A robot vacuum's dust bin is emptied through its front. We need the door: it swings down, holds shut by itself and opens by hand, after most cleaning runs.

Measure from the middle of the bin's front face, up from the robot's underside and back from that face.

- Opening: 88 mm to each side, from 5 to 36.8 mm high. Above 10.2 mm a recess 2.4 mm deep runs on to both sides.
- Hinge: 7.5 mm high and 2.2 mm back, on two steel pins of 2 × 16 mm, one from each side. The swing is 97°.
- Catches: outside each side wall is a free niche from 94 mm outward. A ridge there stands out to about 95.9 mm and ends 16.8 mm back.
- Air inlet: 100 mm wide, from 12 to 26 mm high. A rubber flap is glued behind it.
- Sill: it lies 3.2 mm high under the hinge and carries a foam strip, 3 mm thick, that the closed door must squeeze by 30 %.

The bin holds 0.2 kg of dirt.

The door has to latch without extra parts, so the catches are springs moulded with it. Polycarbonate bears that bending again and again, and shows how full the bin is.

The plate is 2.4 mm thick and keeps 0.3 mm to the opening. Two wings reach past it to 98 mm, and from each a springy ear, 1.6 mm thick, runs back outside the bin's wall, away from the dirt. Its hook sits 17 mm back and grips the ridge by about 0.8 mm. Bending over it strains the ear by 1.5 × 1.6 × 0.8/14.6² = 0.9 %. That holds for a smooth root only. A sharp corner where the ear's inner face meets the wing can more than double the strain there, and polycarbonate bent so often cracks from such a notch: so this corner has a radius of 0.8 mm, half the ear's thickness. It shortens the free length to 13.8 mm at worst, which makes the strain 1.5 × 1.6 × 0.8/13.8² = 1.0 %.

A knuckle 4.4 mm thick runs along the whole lower edge. It stiffens the door and presses the foam from 3 to 2.1 mm, so no dust runs out under the hinge. The pins are glued into its ends, in 2.05 mm bores, and turn in the bin.

Windows in the wings let the mould reach the hooks, so the ears need no slides. The inlet is a plain hole with flat plate round it for the flap.

The part in CadQuery (millimetres):

```python
"""Bin door."""

import math
import cadquery as cq

DRAFT = 0.5  # degrees, of the ears and the openings between them
SHUT_OFF = 3.5  # degrees, of edges along which the mould's halves shut on each other
PIN_D = 2
INLET = (-50, 50, 12, 26)
DOOR = (-88, 88, 5, 36.8)
DOOR_T = 2.4
DOOR_GAP = 0.3
KNUCKLE_Z, KNUCKLE_R, CHEEK_Z = 7.5, 2.2, 10.2
NICHE_X = 94
EAR_X = 96.4
EAR_T = 1.6
EAR_Z = (19, 33)
EAR_L = 24
CATCH_Y = 17
CATCH_X = 95.1
CATCH_W = 6

PIN_SLIP = PIN_D + 0.05


def both_sides(body):
    """A body together with its mirror image on the door's other side."""
    return body.union(body.mirror("YZ"))


def door_bore(d, x0, x1):
    """Along the door's hinge, from x0 to x1."""
    return cq.Workplane("YZ", origin=(x0, KNUCKLE_Z, -KNUCKLE_R)).circle(d / 2).extrude(x1 - x0)


DOOR_PIN_X = NICHE_X + 0.3 - 16  # where the two hinge pins stop


def hook_window():
    """The opening through which the mould reaches the door's hook."""
    middle = sum(EAR_Z) / 2
    z0, z1 = -CATCH_Y, 0.1
    spread = (z1 - z0) * math.tan(math.radians(SHUT_OFF))
    lean = (z1 - z0) * math.tan(math.radians(DRAFT))
    inner, outer, half = CATCH_X - 0.2, EAR_X + 0.4, CATCH_W / 2 + 0.1
    across = (
        cq.Workplane("XZ", origin=(0, 50, 0))
        .polyline([(inner, z0), (outer - lean, z0), (outer, z1), (inner - spread, z1)])
        .close()
        .extrude(50)
    )
    along = (
        cq.Workplane("YZ", origin=(90, 0, 0))
        .polyline([
            (middle - half, z0),
            (middle + half, z0),
            (middle + half + spread, z1),
            (middle - half - spread, z1),
        ])
        .close()
        .extrude(20)
    )
    return across.intersect(along)


def make_bin_door():
    """Its front lies on z = 0 and faces +z; y is the height above the robot's underside. It swings down to empty the bin; a springy ear on each side hooks it shut."""
    x, top, wing, middle = DOOR[1] - DOOR_GAP, DOOR[3] - DOOR_GAP, EAR_X + EAR_T, sum(EAR_Z) / 2
    side = [(x, KNUCKLE_Z), (x, CHEEK_Z + 1.6), (wing, CHEEK_Z + 1.6), (wing, top)]
    hook = [(EAR_X + 0.5, -CATCH_Y), (CATCH_X, -CATCH_Y), (CATCH_X, -CATCH_Y - 0.6), (EAR_X + 0.5, -CATCH_Y - 4.5)]

    plate = (
        cq.Workplane("XY", origin=(0, 0, -DOOR_T))
        .polyline(side + [(-px, py) for px, py in reversed(side)])
        .close()
        .extrude(DOOR_T)
        .edges("|Z and (>X or <X)")
        .fillet(1)
    )
    knuckle = (
        cq.Workplane("XY", origin=(0, KNUCKLE_Z, -KNUCKLE_R))
        .box(2 * x, 2 * KNUCKLE_R, 2 * KNUCKLE_R)
        .edges("|X and >Z and <Y")
        .fillet(2)
        .edges("|X and <Z")
        .fillet(1.5)
    )

    ear = (
        cq.Workplane(cq.Plane((EAR_X + EAR_T / 2, middle, -DOOR_T), (1, 0, 0), (0, 0, -1)))
        .rect(EAR_T, EAR_Z[1] - EAR_Z[0])
        .extrude(EAR_L - DOOR_T, taper=DRAFT)
    )
    # rounds the root on the side that is stretched
    r = EAR_T / 2
    root_x, root_z = EAR_X + 0.02, 0.02 - DOOR_T  # runs out a hair within wing and ear
    bulge = r * (1 - math.sqrt(0.5))
    cove = (
        cq.Workplane("XZ", origin=(0, EAR_Z[1] - 0.02, 0))
        .moveTo(EAR_X - 1, root_z)
        .lineTo(root_x - r, root_z)
        .threePointArc((root_x - bulge, root_z - bulge), (root_x, root_z - r))
        .lineTo(root_x, -DOOR_T - 1)
        .lineTo(EAR_X + 0.6, 0.6 - DOOR_T)
        .close()
        .extrude(EAR_Z[1] - EAR_Z[0] - 0.04)
    )
    catch = cq.Workplane("XZ", origin=(0, middle + CATCH_W / 2, 0)).polyline(hook).close().extrude(CATCH_W)

    inlet = (
        cq.Workplane("XY", origin=((INLET[0] + INLET[1]) / 2, (INLET[2] + INLET[3]) / 2, -DOOR_T / 2))
        .box(INLET[1] - INLET[0], INLET[3] - INLET[2], DOOR_T + 0.2)
        .edges("|Z")
        .fillet(2)
    )
    bores = door_bore(PIN_SLIP, DOOR_PIN_X, x + 1).union(door_bore(PIN_D + 0.5, x - 0.4, x + 1))

    return (
        plate.union(knuckle)
        .union(both_sides(ear))
        .union(both_sides(cove))
        .union(both_sides(catch))
        .cut(both_sides(hook_window()))
        .cut(inlet)
        .cut(both_sides(bores))
    )


result = make_bin_door()
```
